Design the bracket on which a pool cleaner's side latch hinges. It sits under the flat roof of a niche in the tray. x is measured outward from the machine's centre, y along it from the latch's middle, z up from the ground.

The roof is at z = 50, with two 2.8 mm blind holes at x = 127.5, y = ±12. The niche is open outward from x = 121 and is 64 mm long. The hinge pin is 3 mm steel, 60 mm long, at x = 135, z = 42; ribs on the tray stop its ends. The latch's barrel is 41.2 mm long and up to 7 mm thick.

The latch must stop after swinging out 90°. The inner edge of its foot then lies at x = 125, z = 40, and the foot slopes down outward from there. A hand puts 0.9 N·m on it there. Shut, it pulls the pin up with 70 N. Chlorinated water; 40,000 a year.

The 70 N pull on the shut latch presses the block against the niche's roof. The open latch pulls it down at its stop, and that load decides the plate: 3 mm, 16.4 × 51 mm, with two 4 mm holes for 3.5 mm screws.

Two lugs, 4 mm thick at y = ±23, stand just outside the barrel and leave it about 0.4 mm at each end. Their holes are 3.1 mm. The pin slips in and the tray's ribs keep it there, so the acetal carries no press strain in chlorinated water.

A block 16 mm wide on the inboard edge reaches down to z = 40 and meets the latch's foot at 90°. The contact lies 10 mm from the pin, so 0.9 N·m makes 90 N, which the block passes straight up into the roof.

The pin takes the same 90 N downward, and the hand's push of 15 N, 60 mm out, on top: 105 N that pulls the lugs away from the roof. The plate pries on its inboard edge, so the two screws carry about 115 N each, which 3.5 mm screws hold easily in the tray. Each lug pulls with 53 N, 11 mm along the plate from its screw. That makes 580 N·mm on the 12.4 × 3 mm left beside the hole, or 31 MPa, about half of acetal's yield strength, so 3 mm is enough.

It is moulded in acetal, plate and lugs drawing vertically. A slide from each side forms a pin hole, which saves drilling.

The part in CadQuery (millimetres):

```python
"""Hinge block."""

import cadquery as cq

NICHE_Z = 50
HINGE_X, HINGE_Z = 135, 42
HINGE_HOLE = 3.1
HINGE_L = 60
LUG_Y, LUG_T = 23, 4
BLOCK_X, BLOCK_T, BLOCK_PITCH = 127.5, 3, 24
CLEAR = {2.2: 2.6, 2.9: 3.3, 3.5: 4}
SIDES = (-1, 1)


def pad(x, y, size, root, tip, radius=0, draft=1):
    """A drafted rectangular rib or block, hanging from root down to tip; size at its root."""
    outline = cq.Sketch().rect(*size)
    if radius:
        outline = outline.vertices().fillet(radius).reset()
    return (
        cq.Workplane("XY", origin=(x, y, root))
        .workplane(invert=True)
        .placeSketch(outline)
        .extrude(root - tip, taper=draft)
    )


BLOCK_SCREWS = [(BLOCK_X, y * BLOCK_PITCH / 2) for y in SIDES]

block = pad(BLOCK_X + 3.5, 0, (16.4, 2 * LUG_Y + LUG_T + 1), NICHE_Z, NICHE_Z - BLOCK_T, 1)
for s in SIDES:
    block = block.union(pad(HINGE_X, s * LUG_Y, (7, LUG_T), NICHE_Z - 2, HINGE_Z - 3.4, 0.5, 0.75))
block = block.union(
    pad(HINGE_X - 10.35, 0, (3.4, 16), NICHE_Z - 2, HINGE_Z - 1.98, draft=0.6)  # ends the latch's swing
)
block = block.cut(
    cq.Workplane("XZ", origin=(HINGE_X, 0, HINGE_Z))
    .circle(HINGE_HOLE / 2)
    .extrude(HINGE_L / 2, both=True)
)
block = block.cut(
    cq.Workplane("XY", origin=(0, 0, NICHE_Z))
    .pushPoints(BLOCK_SCREWS)
    .circle(CLEAR[3.5] / 2)
    .extrude(-BLOCK_T)
)

result = block
```
